A slot-shaped window, 180 mm long and 27 mm wide with round ends, is routed through the 3.5 mm nylon wall of a robot's neck, and this panel closes it flush with the curved skin. The window leans 15 degrees from upright, the wall's inner face strays by 0.7 mm from one moulding to the next, and the panel goes in from inside and must stay put when someone pushes on it with 50 N. It is seen from close by and wiped clean; 200 a year.

The outer face must continue a curved skin, so the panel is printed in PA12 with its face down, then smoothed and painted.

The routed edge is the only accurate surface near it, and it does the centring: the panel's raised middle fits the window with 0.2 mm all round. Behind the wall a 2 mm flange laps the window by 6 mm. It doesn't touch the wall. A gap of 1.5 mm takes a bead of elastic adhesive, which absorbs the 0.7 mm of scatter while the face is held flush. A push from outside pulls on that bead all the way round.

A perfectly closed joint would show every small error, so a groove 0.8 mm wide and 1.5 mm deep runs round the edge and turns the joint into a deliberate line.

CAD program (CadQuery, mm):

```python
"""Left neck panel."""

import math
import cadquery as cq

PEDESTAL_ROWS = ((-140, 49, 138, 51, 160, 2.75), (-196, 66, 198, 74, 199, 2.85), (-236, 104, 243, 127, 217, 3), (-251, 170, 262, 203, 219, 3.1), (-240, 238, 260, 288, 207, 3.2),
                 (-206, 300, 255, 349, 181, 3.15), (-140, 345, 253, 395, 142, 2.9), (-64, 380, 253, 426, 110, 2.6), (8, 415, 253, 452, 87, 2.3), (58, 454, 248, 486, 75, 2.05),
                 (75, 512, 237, 541, 71, 2), (66, 603, 218, 627, 70, 2), (43, 694, 197, 717, 73, 2), (20, 746, 180, 774, 77, 2), (8, 775, 169, 806, 82, 2), (1, 806, 162, 838, 82, 2))
COVER_WALL = 3.5
SIDE_PANEL = dict(top=(125, 775), foot=(164, 627), w=27)  # ends' centres in side view
BOND = 1.5
ROUTED = 0.2
PANEL_GAP, PANEL_GROOVE, PANEL_LAP, PANEL_T = 0.8, 1.5, 6, 2  # the groove round an inset panel, and its depth; the flange behind the hood, and how thick that is


def spline_through(values, t):
    """The value at t (0 at the first, 1 at the second ...) on a smooth curve through the values."""
    k = min(int(t), len(values) - 2)
    t, b, c = t - k, values[k], values[k + 1]
    a, d = values[k - 1] if k else 2 * b - c, values[k + 2] if k + 2 < len(values) else 2 * c - b
    return b + t * (c - a + t * (2 * a - 5 * b + 4 * c - d + t * (3 * (b - c) + d - a))) / 2


def outline(ring):
    """A closed wire round the left half of a ring of points: two smooth quarters and a straight line."""
    count = len(ring)
    quarter, at = count // 4, lambda k: ring[k % count]
    way = lambda k: ((at(k + 1) - at(k - 1)) * 8 - at(k + 2) + at(k - 2)) * (1 / 12)
    quarters = [
        cq.Edge.makeSpline([at(first + k) for k in range(quarter + 1)], tangents=[way(first), way(first + quarter)], parameters=list(range(quarter + 1)), scale=False)
        for first in (2 * quarter, 3 * quarter)
    ]
    return cq.Wire.assembleEdges(quarters + [cq.Edge.makeLine(ring[0], ring[2 * quarter])])


def lofted(rings, wall=0.0):
    """The left half of the solid through rings of points; with wall, the room inside it."""
    last, count, moved = len(rings) - 1, len(rings[0]), []
    for i, ring in enumerate(rings):
        ahead = (ring[count // 4] - ring[0]).cross(ring[count // 2] - ring[0]).normalized()
        inward = [(ring[(k + 1) % count] - ring[k - 1]).cross(rings[i + 1][k] - rings[i - 1][k] if 0 < i < last else ahead).normalized() for k in range(count)]
        side = math.copysign(wall, inward[0].dot(ring[count // 2] - ring[0]))
        moved.append([p + n * side for p, n in zip(ring, inward)])
    return cq.Workplane(obj=cq.Solid.makeLoft([outline(ring) for ring in moved]))


def pedestal_rings():
    rings, count = [], 48
    for i in range(3 * len(PEDESTAL_ROWS) - 2):
        x0, z0, x1, z1, half, n = (spline_through(column, i / 3) for column in zip(*PEDESTAL_ROWS))
        turns = [2 * math.pi * (k + 0.5) / count for k in range(count)]
        spots = [(math.cos(t) / (q := (abs(math.cos(t)) ** n + abs(math.sin(t)) ** n) ** (1 / n)), math.sin(t) / q) for t in turns]
        rings.append([cq.Vector((x0 + x1 + (x1 - x0) * u) / 2, half * v, (z0 + z1 + (z1 - z0) * u) / 2) for u, v in spots])
    return rings


def pedestal_skin(wall=0.0):
    return lofted(pedestal_rings(), wall)


def inset(grow=0.0):
    """The prism through the hood's left side in which the inset panel lies, so much wider all round."""
    (x0, z0), (x1, z1) = SIDE_PANEL["foot"], SIDE_PANEL["top"]
    width = SIDE_PANEL["w"] + 2 * grow
    return (
        cq.Workplane("XZ", origin=(0, -20, 0))
        .center((x0 + x1) / 2, (z0 + z1) / 2)
        .slot2D(math.hypot(x1 - x0, z1 - z0) + width, width, math.degrees(math.atan2(z1 - z0, x1 - x0)))
        .extrude(80)
    )


def make_inset():
    """A neck panel: flush with the hood, and bonded behind it by a flange."""
    rebate = inset(PANEL_LAP + 1).cut(inset(-ROUTED)).cut(pedestal_skin(COVER_WALL + BOND))
    groove = inset(1).cut(inset(-PANEL_GAP)).cut(pedestal_skin(PANEL_GROOVE))
    return (
        inset(PANEL_LAP)
        .intersect(pedestal_skin())
        .cut(pedestal_skin(COVER_WALL + BOND + PANEL_T))
        .cut(rebate)
        .cut(groove)
    )


result = make_inset()
```
